This part turns with a toy dog's walking shaft and drives the tail through a wire. The shaft is steel with a 3 mm square end; its shoulder is our datum, 0. A crank sits on the same square, and its hub starts 6 mm outboard of the shoulder. A 1.6 mm wire with a round eye runs in a plane 1 mm outboard of the shoulder. A ring on the gearbox, 0.4 mm inboard of the shoulder, keeps the eye from moving inward; nothing yet stops it going outward. The wire must move 2.4 mm each way. The throw points 102.8° anticlockwise from the square's flats, seen from outboard. The eye is bent to suit your part. The shaft turns at 99 rpm, and a child's shove on the tail puts 16 N into the wire. It runs dry, indoors. We need 100,000 a year.

A steel eye rubs on this part at every turn without oil, so I mould it in acetal, which slides well and holds a press fit.

The round journal is 11 mm across and set 2.4 mm off the shaft. That size leaves about 1.2 mm of wall between the square's nearest corner and the journal's edge. It is 2.2 mm long, for a 1.6 mm wire, and its inner edge is chamfered so that the eye slips on.

A 14 mm flange, 1.3 mm thick, stops the eye on the outboard side. Behind it a 6.2 mm hub lengthens the grip on the shaft to 5.6 mm in all, which stops 0.4 mm short of the crank. The square hole is 2.92 mm, 0.08 under the shaft, with a lead-in, and it is turned so that the throw points as asked in one of the four ways it fits. A 3.4 mm pocket in the thick side evens out the wall. The mould parts through the flange.

The model, in CadQuery:

```python
"""Tail eccentric. Goes through the tail wire's eye on to the walk shaft's square; the eye runs between its flange and a ring on the gearbox.
The shaft's shoulder is at z = -11, and outboard is toward -z; the throw points to +x."""

import math
import cadquery as cq


def bearing(a, b):
    """The angle of the line from a to b."""
    return math.degrees(math.atan2(b[1] - a[1], b[0] - a[0]))


CRANK_AT = (2, 64)
TAIL_AT = (121, 91)
TAIL_THROW = 2.4
SQUARE = 3
GRIP = 0.08
ECCENTRIC_D, ECCENTRIC_Y, ECCENTRIC_TURN = 11, (-11, -13.2, -14.5, -16.6), bearing(CRANK_AT, TAIL_AT) + 90  # z of its face, of the flange's two faces, of the hub's end


def square_bore(z0, z1, turn=0, lead=0.3):
    """A hole along -z that grips a shaft's square, with a lead-in at z0."""
    angle = math.radians(turn)
    mouth = cq.Workplane(cq.Plane((0, 0, z0), (math.cos(angle), math.sin(angle), 0), (0, 0, -1)))
    size = SQUARE - GRIP
    bore = mouth.rect(size, size).extrude(z0 - z1)
    return bore.union(mouth.rect(size + 2 * lead, size + 2 * lead).extrude(lead, taper=45))


face, flange, back, end = ECCENTRIC_Y
eccentric = (
    cq.Workplane("XY", origin=(TAIL_THROW, 0, back))
    .circle((ECCENTRIC_D + 3) / 2)
    .extrude(flange - back)
    .faces(">Z")
    .workplane()
    .circle(ECCENTRIC_D / 2)
    .extrude(face - flange)
    .faces(">Z")
    .edges()
    .chamfer(0.3)
)
hub = cq.Workplane("XY", origin=(0, 0, end)).circle(6.2 / 2).extrude(back - end)
pocket = cq.Workplane("XY", origin=(TAIL_THROW + 2.2, 0, flange)).circle(3.4 / 2).extrude(face - flange)

result = eccentric.union(hub).cut(pocket).cut(square_bore(face, end, ECCENTRIC_TURN, 0.2))
```
